- An intermediate double gear that turns freely on the gearbox's output shaft, six times as fast as the shaft.
- Datum: the gearbox's wheel-side face, inward positive.
- Shaft: acetal, tapered at 0.6° a side, 5.69 mm across at 8.0 mm and 5.82 mm at 14.3 mm.
- Room between thrust faces: 7.9 to 14.4 mm.
- Driven by a 12-tooth acetal pinion, shifted +0.3, which reaches to 10.3 mm; ratio 3:1.
- Drives a 32-tooth acetal wheel, shifted −0.5, between 12.6 and 14.0 mm; ratio 2:1.
- Both mates turn on one axis 12 mm away. Teeth are module 0.5, 20°.
- Torque up to 0.013 N m, at 1,200 rpm in normal running.
- Greased at assembly; 20,000 a year.

Both mating gears and the shaft are acetal, so this gear is moulded in nylon: unlike plastics wear each other less than like ones.

The ratios and the 12 mm spacing call for a 36-tooth wheel and a 16-tooth pinion. The difficulty is the pinion, because the shaft passes through it. Its bore is about 6.0 mm across at the end. Unshifted teeth would leave 0.26 mm of wall under their roots. A shift of +0.5 moves the root out to a radius of 3.52 mm and leaves 0.5 mm along the mesh. That is still the thinnest loaded wall, but the tooth force is only 0.013/0.004 = 3.3 N.

The wheel is 1.8 mm wide. The pinion runs on to 14.3 mm, which leaves 0.1 mm of play at each thrust face. The bore follows the shaft's taper with 0.2 mm of play and has a chamfered mouth at the pinion's end.

The part in CadQuery (millimetres):

```python
"""Second gear."""

import math
import cadquery as cq

RIB_DRAFT = 0.6  # the bore, and the shaft in it
SHAFT_D = 5.5
SHAFT_OUT = 9.1
FLAT_L = 7.9
RUN, LEAD_IN = 0.2, 0.3  # play of moulded bearings, and the chamfer at their mouths
MODULE, PRESSURE, BACKLASH, ROOT_R = 0.5, math.radians(20), 0.1, 0.15
LARGE_WHEEL = (36, -0.3, 1.1, 1.2)
SECOND_PINION = (16, 0.5, 0.95, 1.45)
SECOND_Z = (8, 9.8, 14.3)  # wheel's faces, pinion's end
OUTPUT_Z = (14.4, 16.9)


def slope(angle):
    return math.tan(math.radians(angle))


def taper_pin(d, length, z, angle):
    """A round core pin, d across at its foot on height z, that hangs down and narrows."""
    return cq.Workplane(
        obj=cq.Solid.makeCone(
            d / 2, d / 2 - length * slope(angle), length, cq.Vector(0, 0, z), cq.Vector(0, 0, -1)
        )
    )


def lead_in(d, z, size=LEAD_IN):
    """The chamfer at the mouth of a bore d across; the mouth is on height z and faces up."""
    return taper_pin(d + 2 * size, size + 0.2, z, 45)


def journal(play=0.0):
    """The output shaft from its wheel end's shoulder to its gear, which has the mould's draft; with play, a bore for it."""
    length = OUTPUT_Z[0] + SHAFT_OUT - FLAT_L
    return taper_pin(SHAFT_D + play + 2 * length * slope(RIB_DRAFT), length, OUTPUT_Z[0], RIB_DRAFT)


def involute(angle):
    return math.tan(angle) - angle


def tooth_angle(teeth, shift, r):
    """Half the angle that an involute tooth spans at radius r."""
    pitch = MODULE * teeth / 2
    thick = MODULE * (math.pi / 2 + 2 * shift * math.tan(PRESSURE)) - BACKLASH / 2
    return thick / (2 * pitch) + involute(PRESSURE) - involute(math.acos(min(pitch * math.cos(PRESSURE) / r, 1)))


def gear_outline(z, teeth, shift, addendum, dedendum):
    """A spur gear's outline on height z, with one tooth on +x."""
    pitch = MODULE * teeth / 2
    root, tip = pitch - MODULE * (dedendum - shift), pitch + MODULE * (addendum + shift)
    start = max(root, pitch * math.cos(PRESSURE))
    radii = [start + (tip - start) * f for f in (0, 0.2, 0.55, 1)]
    at = lambda r, a: (r * math.cos(a), r * math.sin(a))

    # the root fillets run from the root circle to the radial feet of the flanks
    foot = tooth_angle(teeth, shift, start)
    foot_r = math.sqrt((root + ROOT_R) ** 2 - ROOT_R**2)
    root_angle = foot + math.asin(ROOT_R / (root + ROOT_R))

    step = 2 * math.pi / teeth
    outline = cq.Workplane("XY", origin=(0, 0, z)).moveTo(*at(root, root_angle - step))
    for i in range(teeth):
        mid = i * step
        rising, falling = [[at(r, mid + s * tooth_angle(teeth, shift, r)) for r in radii] for s in (-1, 1)]
        outline = (
            outline.threePointArc(at(root, mid - step / 2), at(root, mid - root_angle))
            .tangentArcPoint(at(foot_r, mid - foot), relative=False)
            .lineTo(*rising[0])
            .spline(rising[1:], includeCurrent=True)
            .threePointArc(at(tip, mid), falling[-1])
            .spline(falling[-2::-1], includeCurrent=True)
            .lineTo(*at(foot_r, mid + foot))
            .tangentArcPoint(at(root, mid + root_angle), relative=False)
        )
    return outline.close()


low, high, end = SECOND_Z
wheel = gear_outline(low, *LARGE_WHEEL).extrude(high - low)
pinion = gear_outline(high, *SECOND_PINION).extrude(end - high)

result = (
    wheel.union(pinion)
    .cut(journal(RUN))
    .cut(lead_in(SHAFT_D + 2.5 * RUN, end))
)
```
